Rear cap of a robot joint, over its drive board. It steadies a cable tube, takes heat from the transistors and lets plugs through. z in mm, rearward from its rim; x, y from the axis.

- Housing: rim Ø60, spigot Ø58.35 to z 1.9; M2 threads from there forward, 3.6 long and open at the front, on Ø54.5 at 51.7° and every 90°.
- Board: top at z 10.5, Ø57.8, notched 3 wide for each of the cap's four screws, must stay untouched.
- Bearing 15 × 21 × 4, z 11.1 to 15.1; tube end Ø14.
- Transistor tops: z 11.5, 25 × 4 row at y −18; soft pad, 3.5 free.
- Power plugs 10.2 × 5.2 at (−18.2, ±4), to z 20.1.
- Sockets, tops at z 14.75: two 7 × 4.25 at 131°, radii 21.6 and 14.6; one 4 × 2.9 at (−7.5, 20.2); one 5 × 2.9 at 51.7°, radius 21.8, set 0.8 sideways from that line, clockwise as seen from the rear.
- Lamp at (8.6, 15.2).
- 1,000 a year, dry rooms.

The cap must conduct heat and hold a bearing true to its rim, which suits 6061-T6 turned from bar. The room between the screw lugs and the windows are milled.

It is Ø60 and 16.1 long. The skirt is bored to Ø58.4, so it fits over the spigot with 0.05 play and leaves a 0.8 mm wall. The end wall is 1.5 mm; its inner face at z 14.6 squeezes the 3.5 mm pad to 3.1 over the transistors.

Four lugs take countersunk M2 × 20 screws. They stop 0.6 above the board, so the screws clamp rim on rim and never the board. A Ø23.2 boss holds the bearing in a Ø21.03 bonded seat, and a Ø15.2 opening clears the tube.

The power plugs share one window, the three signal sockets another, and the last socket has its own. All have rounded corners for the end mill. A 2 mm hole shows the lamp.

The part in build123d (millimetres):

```python
"""Rear cover. A cup with the connector windows; its rim is screwed down on the brake housing, clear of the board, and its boss holds the tube's bearing.

Here z counts rearward from the joint's output face, so the rim is at z 61.5."""

import math
from build123d import *

BODY_D = 60
LENGTH = 77.6
EDGE = 0.3
SMALL_EDGE = 0.2
RETAINER_PLAY = 0.03
CLEARANCE = {1.6: 1.8, 2: 2.2, 2.5: 2.7, 3: 3.5}
SINK_D = 4.5                            # countersink for ISO 10642 M2
RELIEF_DEPTH = 0.25
COVER_Z = 61.5
COVER_PCD = 54.5
COVER_SCREW_ANGLES = [51.7 + 90 * k for k in range(4)]
COVER_T, COVER_BORE, COVER_EDGE = 1.5, 15.2, 0.4
SKIRT_BORE = 58.4                                                          # fits over the housing's Ø58.35 spigot
COVER_BOSS_D, LUG_R, LUG_FILLET, LEDGE_D = 23.2, 2.2, 2.2, 57.4
TUBE_BEARING, TUBE_BEARING_Z = (15, 21, 4), 72.6                           # size 6702
POWER_WINDOW = [(-23.9, -7.4, 1.5), (-11.9, -7.4, 3.5), (-11.9, 7.4, 3.5), (-23.9, 7.4, 1.5)]   # x, y, corner radius
SIGNAL_ANGLE = 131
SIGNAL_WINDOW = [(-4.3, 12, 1.3), (4.8, 12, 1.3), (5.1, 16.4, 0.8), (10.8, 15.9, 1.3),
                 (12.1, 23.1, 1.8), (4.5, 24.3, 8), (-4.3, 24.3, 1.3)]     # across and along the line at 131°
SERVICE_ANGLE = 51.7
SERVICE_WINDOW = [(-2.3, 19.6, 1.3), (3.9, 19.6, 1.3), (3.9, 24.7, 1.3), (-2.3, 24.7, 1.3)]
LAMP_AT, LAMP_D = (8.6, 15.2), 2


def circle_of(pcd, angles, z=0):
    """Places on a bolt circle, each turned with its angle."""
    return [Rot(0, 0, a) * Pos(pcd / 2, 0, z) for a in angles]


def section(outside, inside):
    """A turned piece's outside and inside, each from front to rear, as (diameter, z); a third number chamfers that corner."""
    corners, sides = outside + inside[::-1], ([], [])
    for k, (d, z, *chamfer) in enumerate(corners):
        points = [(d, z)]
        if chamfer:
            points = []
            for d1, z1, *_ in (corners[k - 1], corners[(k + 1) % len(corners)]):
                share = chamfer[0] / math.hypot((d1 - d) / 2, z1 - z)
                points.append((d + (d1 - d) * share, z + (z1 - z) * share))
        sides[k >= len(outside)].extend(points)
    return sides[0], sides[1][::-1]


def half(outside, inside):
    """The half section to revolve."""
    out, bore = section(outside, inside)
    with BuildSketch(Plane.XZ) as sketch:
        Polygon(*[(d / 2, z) for d, z in out[::-1] + bore][::-1], align=None)
    return sketch.sketch


def drilled(steps, point=True):
    """A stepped hole that runs from z = 0 toward -z: (diameter, depth) along its wall, and the drill's point."""
    d, depth = steps[-1]
    tip = depth + point * d / 2 / math.tan(math.radians(59))
    with BuildPart() as hole:
        with BuildSketch(Plane.XZ):
            Polygon((0, 0), (0, -tip), *[(d / 2, -depth) for d, depth in steps[::-1]], align=None)
        revolve(axis=Axis.Z)
    return hole.part


def sunk(d, mouth, depth):
    return drilled([(mouth, 0), (d, (mouth - d) / 2), (d, depth)], point=False)


def rounded(corners):
    """A window's outline from its corners and their radii."""
    with BuildSketch() as sketch:
        Polygon(*[c[:2] for c in corners], align=None)
        for x, y, r in corners:
            fillet(sketch.vertices().sort_by_distance((x, y, 0))[0], r)
    return sketch.sketch


def along(angle, across=0, radius=0, turned=0):
    """A place whose y axis points outward at that angle."""
    return Rot(0, 0, angle - 90) * Pos(across, radius) * Rot(0, 0, turned)


TUBE_BEARING_END_Z = TUBE_BEARING_Z + TUBE_BEARING[2]
COVER = ([(BODY_D, COVER_Z, SMALL_EDGE), (BODY_D, LENGTH, COVER_EDGE)],
         [(SKIRT_BORE, COVER_Z, SMALL_EDGE), (SKIRT_BORE, TUBE_BEARING_Z), (TUBE_BEARING[1] + RETAINER_PLAY, TUBE_BEARING_Z, EDGE),
          (TUBE_BEARING[1] + RETAINER_PLAY, TUBE_BEARING_END_Z),
          (TUBE_BEARING[1] - 1.6, TUBE_BEARING_END_Z), (TUBE_BEARING[1] - 1.6, TUBE_BEARING_END_Z + RELIEF_DEPTH),
          (COVER_BORE, TUBE_BEARING_END_Z + RELIEF_DEPTH), (COVER_BORE, LENGTH, COVER_EDGE)])


def cover_room():
    """The room for the board's parts inside the cover, between the four screw lugs."""
    with BuildSketch() as room:
        Circle(LEDGE_D / 2)
        with Locations(*circle_of(COVER_PCD, COVER_SCREW_ANGLES)):
            Circle(LUG_R, mode=Mode.SUBTRACT)
        fillet([v for v in room.vertices() if abs(math.hypot(v.X, v.Y) - LEDGE_D / 2) < 0.01 and abs(v.Y) > 0.01], LUG_FILLET)
    return room.sketch


def cover_windows():
    return [rounded(POWER_WINDOW), along(SIGNAL_ANGLE) * rounded(SIGNAL_WINDOW), along(SERVICE_ANGLE) * rounded(SERVICE_WINDOW)]


with BuildPart() as cover:
    revolve(half(*COVER), Axis.Z)
    with BuildSketch(Plane.XY.offset(TUBE_BEARING_Z)):
        add(cover_room())
        Circle(COVER_BOSS_D / 2, mode=Mode.SUBTRACT)
    extrude(amount=LENGTH - COVER_T - TUBE_BEARING_Z, mode=Mode.SUBTRACT)
    with BuildSketch(Plane.XY.offset(LENGTH)):
        add(cover_windows())
        with Locations(LAMP_AT):
            Circle(LAMP_D / 2)
    extrude(amount=-COVER_T, mode=Mode.SUBTRACT)
    mouths = cover.faces().sort_by(Axis.Z)[-1].inner_wires()
    chamfer([e for w in mouths if len(w.edges()) > 1 for e in w.edges()], SMALL_EDGE)
    with Locations(*circle_of(COVER_PCD, COVER_SCREW_ANGLES, LENGTH)):
        add(sunk(CLEARANCE[2], SINK_D, LENGTH - TUBE_BEARING_Z), mode=Mode.SUBTRACT)

result = cover.part
```
